In a handbrake's master cylinder, a piston in a 19.05 mm bore turns 4,570 N from a pushrod into 16 MPa in glycol fluid, over a 28 mm stroke. The rod ends in an 11.9 mm ball that rocks 1.2°; all positions are forward from its centre, with the piston at rest. A rubber cup, 12 mm inside and 5.5 mm long, seals the bore and must never reach the outlet opening, which starts at 60 mm. A sheet thimble of 11 mm bore carries the return spring; it opens at 32 mm, its closed end bears on the piston at 46.5 mm, and a leaf bent 1.1 mm inwards, from 35.5 to 40.5 mm, must hold it on. Through that end a valve rod with a 4 mm head slides up to 28 mm into the piston. Yearly quantity: 1,500.

Aluminium 6061-T6 turns easily, and 25 µm of hard anodising gives it a skin that can slide in the bore. The main land is 18.95 mm in diameter and 24 mm long, longer than the bore is wide, so the piston stays straight while the rod rocks. A 12 mm round seat takes the ball.

The cup sits in a groove 12 mm in diameter and 6.5 mm wide, starting 23 mm ahead of the ball's centre. Its lip ends at 28.5 mm, so at full stroke it reaches 56.5 mm and stays clear of the outlet.

The nose is 10.7 mm in diameter and fits the thimble with 0.3 mm of play. Behind its head is an 8.5 mm waist, into which the leaf is pressed, so the thimble needs no thread or screw. A 4.5 mm hole, 30 mm deep, swallows the valve rod and still leaves about 9 mm of solid metal in front of the ball.

The part in FreeCAD (millimetres):

```python
"""Piston; z runs forward along the bore, and the centre of the pushrod's ball is at z = -12."""

import FreeCAD as App
import Part
from FreeCAD import Vector
from math import radians, tan

EDGE = 0.5
STOP_X = -14
BALL_D = 11.9
STOP_SEAT = 2
BALL_X = STOP_X + STOP_SEAT
PISTON_D, PISTON_X, SOCKET_D = 18.95, -13, 12
SOCKET_X = BALL_X - (SOCKET_D - BALL_D) / 2
CUP_X = 11
CUP_GROOVE_W = 6.5
CUP_GROOVE_D = 12
SHOULDER_D, SHOULDER_X = 14, 19.5
THIMBLE_X = 20
THIMBLE_L = 15
THIMBLE_T = 0.5
THIMBLE_BORE = 11
LEAF_Z = 3.5
LEAF_L = 5
THIMBLE_END = THIMBLE_X + THIMBLE_L
STEM_D, WAIST_D, WAIST_X, CATCH_X = THIMBLE_BORE - 0.3, 8.5, THIMBLE_X + LEAF_Z, THIMBLE_X + LEAF_Z + LEAF_L + 0.1
PISTON_END, TAIL_HOLE, TAIL_HOLE_L = THIMBLE_END - THIMBLE_T, 4.5, 30


def point(d):
    """The length of a 118 degree drill's point."""
    return d / 2 / tan(radians(59))


def drilled(d, depth):
    """A drilled hole down from z = 0."""
    hole = Part.makeCylinder(d / 2, depth, Vector(0, 0, -depth))
    tip = Part.makeCone(0, d / 2, point(d), Vector(0, 0, -depth - point(d)))
    return hole.fuse(tip)


r, stem, waist = PISTON_D / 2, STEM_D / 2, WAIST_D / 2
profile = [
    (0, PISTON_X), (r - EDGE, PISTON_X), (r, PISTON_X + EDGE), (r, CUP_X), (CUP_GROOVE_D / 2, CUP_X),
    (CUP_GROOVE_D / 2, CUP_X + CUP_GROOVE_W), (SHOULDER_D / 2, CUP_X + CUP_GROOVE_W), (SHOULDER_D / 2, SHOULDER_X - 1),
    (SHOULDER_D / 2 - EDGE, SHOULDER_X), (stem, SHOULDER_X), (stem, WAIST_X), (waist, WAIST_X), (waist, CATCH_X),
    (stem, CATCH_X), (stem, PISTON_END - EDGE), (stem - EDGE, PISTON_END), (0, PISTON_END),
]
wire = Part.makePolygon([Vector(x, 0, z) for x, z in profile + profile[:1]])
piston = Part.Face(wire).revolve(Vector(0, 0, 0), Vector(0, 0, 1), 360)
piston = piston.cut(drilled(TAIL_HOLE, TAIL_HOLE_L).translated(Vector(0, 0, PISTON_END)))

# Round seat for the pushrod's ball
piston = piston.cut(Part.makeCylinder(SOCKET_D / 2, SOCKET_X - PISTON_X, Vector(0, 0, PISTON_X)))
piston = piston.cut(Part.makeSphere(SOCKET_D / 2, Vector(0, 0, SOCKET_X), Vector(0, 0, 1), 0, 90, 360))

result = piston
Part.show(result)
```
